This part insulates the rear half of a motor's stator slots, guides the wire round the pole ends and carries a circuit board. Heights are from the stack's rear face.

The stack is 30 ± 0.25 mm long, with eight poles 6 mm wide, the first at 22.5°. Its slots reach from 19.1 to 24.7 mm from the axis on their centre lines. Each opens to the bore through a mouth 1.9 mm wide, through which a flat winding needle 1.5 mm wide lays the wire. Another insulator fills the front half. The rotor is 34.86 mm in diameter; a round wall of the cap, up to 36 mm, stands inside this part.

Each pole gets ten turns of 0.8 mm wire, whose two ends must be held during winding. A 2.2 mm wire guide and a 1.6 mm board then lie on this part, the guide's underside at 6.2 mm. Both have three notches, 1.6 mm wide, at radius 23.8 mm and 67.5°, 157.5° and 247.5°. The cap's floor is at 11.8 mm.

The winding runs hot, up to 130 °C. Yearly need: 6,000.

Thin, stiff, heat-resistant insulation with many small features points to moulded PA6-GF30.

Eight sleeves with 0.88 mm walls line the slots. They are 14.75 mm long, half the shortest stack less a little, so two insulators never meet. Their 0.5° draft leaves 0.02 mm of play at the root and 0.15 mm at the tip.

The inner diameter of 36.8 mm clears the cap's round wall. Cheeks keep the end turns out of the bore, and rounded crowns 1.6 mm high carry the wire over each pole. Sixteen notches taper from 1.3 to 0.7 mm and so grip a 0.8 mm wire end.

Three tapered pegs lead guide and board into place. Three of four possible positions allow only one way round while the right face is up. Turned over, guide and board would fit the pegs too, but not the coils' ends. Their tips are hot-staked to heads 2.2 mm wide and 0.8 mm high, which end at 10.8 mm, 1 mm below the cap's floor.

The part in CadQuery (millimetres):

```python
"""Rear former. With its pegs hot-staked over the board."""

from math import cos, radians, sin, tan
import cadquery as cq

STACK_L = 30
SHEET = 0.5
STACK_SCATTER = SHEET / 2  # sheets are counted to length, so a stack holds this on any strip
POLES = 8
POLE_STEP = 360 / POLES
SLOT_ANGLES = [POLE_STEP * k for k in range(POLES)]
POLE_ANGLES = [POLE_STEP * (k + 0.5) for k in range(POLES)]
POLE_W = 6
SHOE_BACK = 19.4
YOKE_AT = 24.4  # beside a pole
SLOT_FLOOR = 24.7  # between poles
PUNCH_R = 0.3
FORMER_WALL = 0.88
FORMER_PLAY = 0.02  # at the root of a sleeve; its draft leaves 0.15 at the tip
COLLAR_LAP = 0.07  # over the yoke
FORMER_DRAFT = 0.5
FORMER_BORE = 36.8
SLEEVE_L = STACK_L / 2 - STACK_SCATTER
CHEEK_T, CHEEK_W = 1.2, 10.5
NEEDLE_WAY = 2.4
REAR_CROWN = (1.6, 0.75)
REAR_FORMER_H = 6.2
PEG_R, PEG_D = 23.8, 1.5
PEG_ANGLES = POLE_ANGLES[1:6:2]  # three, so that the board, right face up, fits one way round only
STAKE_D, STAKE_H = 2.2, 0.8
PARK_PITCH, PARK_H, PARK_MOUTH, PARK_ROOT = 8.6, 1.4, 1.3, 0.7  # notches that grip a coil's ends while it is wound
WIRE_GUIDE_T = 2.2
BOARD_T = 1.6
BOARD_TOP = REAR_FORMER_H + WIRE_GUIDE_T + BOARD_T  # above the stack


def lean(run, angle):
    return run * tan(radians(angle))


def turned(x, y, angle):
    c, s = cos(radians(angle)), sin(radians(angle))
    return x * c - y * s, x * s + y * c


def around(body, angles):
    """Copies of a body, turned about the z axis."""
    return body.newObject([body.val().rotate((0, 0, 0), (0, 0, 1), angle) for angle in angles])


def drafted(outline, bottom, top, angle):
    """A body between two heights that has the size of outline(0) at z = 0; a positive angle narrows it upward.

    The outline is symmetric about the x axis.
    """
    wide_end = bottom if angle > 0 else top
    wire = outline(lean(wide_end, angle))
    body = cq.Workplane(obj=wire).toPending().extrude(top - bottom, taper=abs(angle))
    if angle < 0:
        body = body.rotate((0, 0, 0), (1, 0, 0), 180)
    return body.translate((0, 0, wide_end))


def floor_corner(inset=0):
    """Where the floor of a slot meets the yoke beside a pole."""
    half = radians(POLE_STEP / 2)
    floor = SLOT_FLOOR - inset
    return floor, (YOKE_AT - inset - floor * cos(half)) / sin(half)


def winding_slot(inset, draft_inset=0):
    """The slot that lies on the x axis, between two poles."""
    x, y = floor_corner()
    side = [
        turned(SHOE_BACK, POLE_W / 2, -POLE_STEP / 2),
        turned(YOKE_AT, POLE_W / 2, -POLE_STEP / 2),
        (x, -y),
    ]
    corners = side + [(x, -y) for x, y in reversed(side)]
    slot = cq.Wire.makePolygon([cq.Vector(x, y, 0) for x, y in corners], close=True)
    slot = slot.offset2D(-(inset + draft_inset), "intersection")[0]
    return slot.fillet2D(PUNCH_R - draft_inset, slot.Vertices())


def yoke_outline(inset):
    """The inside of the yoke: an octagon with its corners cut."""
    x, y = floor_corner(inset)
    corners = [turned(x, side * y, angle) for angle in SLOT_ANGLES for side in (-1, 1)]
    return cq.Wire.makePolygon([cq.Vector(x, y, 0) for x, y in corners], close=True)


def needle_way(inset):
    return cq.Workplane("XY").center(SHOE_BACK, 0).rect(POLE_W - 2 * inset, NEEDLE_WAY - 2 * inset).val()


def sleeve_rooms(inset):
    """The room inside a sleeve, and the needle's way into it."""
    outlines = (lambda d: winding_slot(inset, d), needle_way)
    return [drafted(outline, -SLEEVE_L, FORMER_WALL, -FORMER_DRAFT) for outline in outlines]


def former(height, crown_h, crown_r):
    """Lies on the stack at z = 0 and lines half the length of each slot."""
    inside = FORMER_PLAY + FORMER_WALL
    sleeve = drafted(lambda d: winding_slot(FORMER_PLAY, d), -SLEEVE_L, 0, -FORMER_DRAFT)

    # end plate and collar
    part = (
        drafted(lambda d: yoke_outline(d - COLLAR_LAP), 0, height, FORMER_DRAFT)
        .cut(drafted(lambda d: yoke_outline(d + inside), FORMER_WALL, height, -FORMER_DRAFT))
        .cut(cq.Workplane("XY").circle(FORMER_BORE / 2).extrude(height))
        .union(around(sleeve, SLOT_ANGLES))
    )
    for room in sleeve_rooms(inside):
        part = part.cut(around(room, SLOT_ANGLES))

    # cheeks, which keep the end turns out of the bore
    r_in, r_out = FORMER_BORE / 2, FORMER_BORE / 2 + CHEEK_T
    narrowing = lean(height - FORMER_WALL, FORMER_DRAFT)
    cheek_ring = (
        cq.Workplane("YZ")
        .polyline(
            [
                (r_in, FORMER_WALL),
                (r_out, FORMER_WALL),
                (r_out - narrowing, height),
                (r_in + narrowing, height),
            ]
        )
        .close()
        .revolve(360, (0, 0, 0), (0, 1, 0))
    )
    cheek = (
        cq.Workplane("YZ")
        .polyline(
            [
                (-CHEEK_W / 2, FORMER_WALL),
                (CHEEK_W / 2, FORMER_WALL),
                (CHEEK_W / 2 - narrowing, height),
                (-CHEEK_W / 2 + narrowing, height),
            ]
        )
        .close()
        .extrude(r_out + CHEEK_T)
        .intersect(cheek_ring)
    )
    part = part.union(around(cheek, POLE_ANGLES))

    # rounded crowns, over which the wire turns
    crown_at = FORMER_BORE / 2 + CHEEK_T / 3
    crown = (
        cq.Workplane("XY")
        .box(
            YOKE_AT - FORMER_WALL / 2 - crown_at,
            POLE_W + 2 * FORMER_WALL,
            crown_h,
            centered=(False, True, False),
        )
        .edges("|X and >Z")
        .fillet(crown_r)
        .translate((crown_at, 0, 0))
    )
    return part.union(around(crown, POLE_ANGLES))


def moulded_rear_former():
    """Its pegs stand above the coils' ends, and lead the wire guide and the board onto them."""
    root = PEG_D / 2 + lean(REAR_FORMER_H, FORMER_DRAFT)
    notch = (
        cq.Workplane("YZ", origin=(YOKE_AT, 0, REAR_FORMER_H))
        .moveTo(-PARK_MOUTH / 2, 0)
        .lineTo(-PARK_ROOT / 2, -PARK_H)
        .lineTo(PARK_ROOT / 2, -PARK_H)
        .lineTo(PARK_MOUTH / 2, 0)
        .close()
        .extrude(2 * FORMER_WALL, both=True)
    )
    peg = cq.Workplane(
        obj=cq.Solid.makeCone(root, root - lean(BOARD_TOP, FORMER_DRAFT), BOARD_TOP, cq.Vector(PEG_R, 0, 0))
    )
    part = former(REAR_FORMER_H, *REAR_CROWN)
    for y in (-PARK_PITCH / 2, PARK_PITCH / 2):
        part = part.cut(around(notch.translate((0, y, 0)), POLE_ANGLES))
    return part.union(around(peg, PEG_ANGLES))


stake = cq.Workplane("XY", origin=(PEG_R, 0, BOARD_TOP)).circle(STAKE_D / 2).extrude(STAKE_H)

result = moulded_rear_former().union(around(stake, PEG_ANGLES))
```
